Please take on the rear wall of the coil vehicle's column. The column is a welded box on a base plate; heights count from that plate. Two side plates stand 590 mm apart, and your wall closes the gap flush with their rear edges. Those edges are vertical from 85 to 1,270 mm. Below, they run out by 40 mm to the base; above, they lean in by 45 mm up to 1,390. The sides are 25 mm thick, and so is the front wall, whose outer face lies 245 mm in front of the vertical rear edges. Inside, a 20 mm floor is welded across your wall, with its underside at 255 mm.

A 10 t coil on an arm in front bends the column with about 190 kN m at its foot, which puts your wall in tension. A nameplate of 400 × 240 mm goes on the outside at 840 mm, with M6 screws. The hall is dusty. 12 a year.

The wall is the tension side of the box, so I avoid butt seams within it: one plate, bent twice, follows the rear edges of the side plates. The floor's weld still crosses its inside.

With a 20 mm back the box has a section modulus of about 2.98 × 10⁶ mm³, and 190 kN m gives 64 MPa. That is moderate for S355 and leaves room for the higher stress at the foot's weld. On the inside, at the floor's weld, it is at most about 54 MPa.

The bends are slight, 25 degrees at the foot and 21 at the top, with an inside radius of 40 mm, twice the thickness. The plate is 590 mm wide and fits between the sides.

At the bottom the edge stands on its inner corner and is bevelled by 20 degrees from there. Because the foot slopes, a square edge would open a groove of about 8.5 mm on the outside. That is too narrow: it opens by only 25 degrees over 20 mm of plate, so a weld from outside would not reach the root, and this seam carries the wall's tension into the base. With the bevel the groove opens by 45 degrees and about 15 mm, and the weld gets down to the root.

Four M6 threads, 376 × 216 mm apart, hold the nameplate. Laser-cut, bevelled at the foot, bent, drilled and tapped.

The part in OpenSCAD (millimetres):

```openscad
/*
Column back.

x: forward, from the arm's swing axis, which lies 610 in front of the vertical rear face; y: up, from the base plate; z: across, from one side plate to the other.
CHILD_Z, COLUMN_Z, COLUMN_TOP and NAMEPLATE_Z count from the hall's floor.
*/

$fn = 96;
eps = 0.1;

SIDES = [-1, 1];
CORNERS = [for (sy = SIDES, sx = SIDES) [sx, sy]];
CHILD_Z = 390;
CHILD_HIGH = 250;
CHILD_TOP = CHILD_Z + CHILD_HIGH;
BASE_T = 30;
COLUMN_Z = CHILD_TOP + BASE_T;
COLUMN_TOP = 2060;
COLUMN_WIDE = 640;
COLUMN_BACK = -610;
COLUMN_SIDE_T = 25;
COLUMN_BACK_T = 20;
COLUMN_BEND_R = 40;
COLUMN_IN = COLUMN_WIDE - 2 * COLUMN_SIDE_T;
// run and rise of the two slopes
COLUMN_FOOT = [40, 85];
COLUMN_BROW = [45, 120];
NAMEPLATE = [400, 240, 2];
NAMEPLATE_Z = 1510;
NAMEPLATE_RIM = 12;

function grid(x, y) = [for (c = CORNERS) [c.x * x / 2, c.y * y / 2]];

function unit(v) = v / norm(v);
function left(v) = [-v.y, v.x];
function ways(line) = [for (i = [0 : len(line) - 2]) unit(line[i + 1] - line[i])];

// The points of a bend at a corner between the ways a and b, by to the left of the middle line.
function bend(corner, a, b, by, radius) =
    let (
        turn = sign(cross(a, b)),
        angle = acos(a * b),
        start = atan2(a.y, a.x) + 90,
        centre = corner - a * radius * tan(angle / 2) + left(a) * turn * radius,
        steps = ceil(angle * $fn / 360)
    )
    [for (k = [0 : steps])
        let (t = start + turn * angle * k / steps)
        centre + (by - turn * radius) * [cos(t), sin(t)]];

// One face of a bent plate, by to the left of its middle line.
function bent_face(line, by, radius) =
    let (w = ways(line), last = len(line) - 1)
    [
        line[0] + left(w[0]) * by,
        for (i = [1 : last - 1]) each bend(line[i], w[i - 1], w[i], by, radius),
        line[last] + left(w[last - 1]) * by
    ];

function reverse(points) = [for (i = [len(points) - 1 : -1 : 0]) points[i]];

// The section of a bent plate from its middle line and inner bend radius.
module bent_section(line, thickness, radius) {
    middle = radius + thickness / 2;
    polygon(concat(
        bent_face(line, -thickness / 2, middle),
        reverse(bent_face(line, thickness / 2, middle))
    ));
}

// The line moved to its left.
function inside(line, by) =
    let (normals = [for (w = ways(line)) left(w)])
    [for (i = [0 : len(line) - 1])
        let (m = normals[max(i - 1, 0)], n = normals[min(i, len(normals) - 1)])
        line[i] + (m + n) * by / (1 + m * n)];

COLUMN_OUTLINE = [
    [COLUMN_BACK + COLUMN_BROW[0], COLUMN_TOP - COLUMN_Z],
    [COLUMN_BACK, COLUMN_TOP - COLUMN_Z - COLUMN_BROW[1]],
    [COLUMN_BACK, COLUMN_FOOT[1]],
    [COLUMN_BACK - COLUMN_FOOT[0], 0]
];
COLUMN_BACK_LINE = inside(COLUMN_OUTLINE, COLUMN_BACK_T / 2);
FOOT_ROOT = COLUMN_BACK - COLUMN_FOOT[0] + COLUMN_BACK_T * norm(COLUMN_FOOT) / COLUMN_FOOT[1];  // x where the inner face meets the base
NAMEPLATE_HOLES = grid(NAMEPLATE[0] - 2 * NAMEPLATE_RIM, NAMEPLATE[1] - 2 * NAMEPLATE_RIM);

module back() {
    difference() {
        linear_extrude(COLUMN_IN)
            difference() {
                bent_section(COLUMN_BACK_LINE, COLUMN_BACK_T, COLUMN_BEND_R);
                // the edge stands on its inner corner and leaves a groove of 45 degrees for the weld
                translate([FOOT_ROOT, 0])
                    rotate(45)
                        translate([-4 * COLUMN_BACK_T, -2 * COLUMN_BACK_T])
                            square(4 * COLUMN_BACK_T);
            }
        for (p = NAMEPLATE_HOLES)
            translate([COLUMN_BACK - eps, NAMEPLATE_Z - COLUMN_Z + p.y, COLUMN_IN / 2 + p.x])
                rotate([0, 90, 0])
                    cylinder(d = 6, h = COLUMN_BACK_T + 2 * eps);
    }
}

back();
```
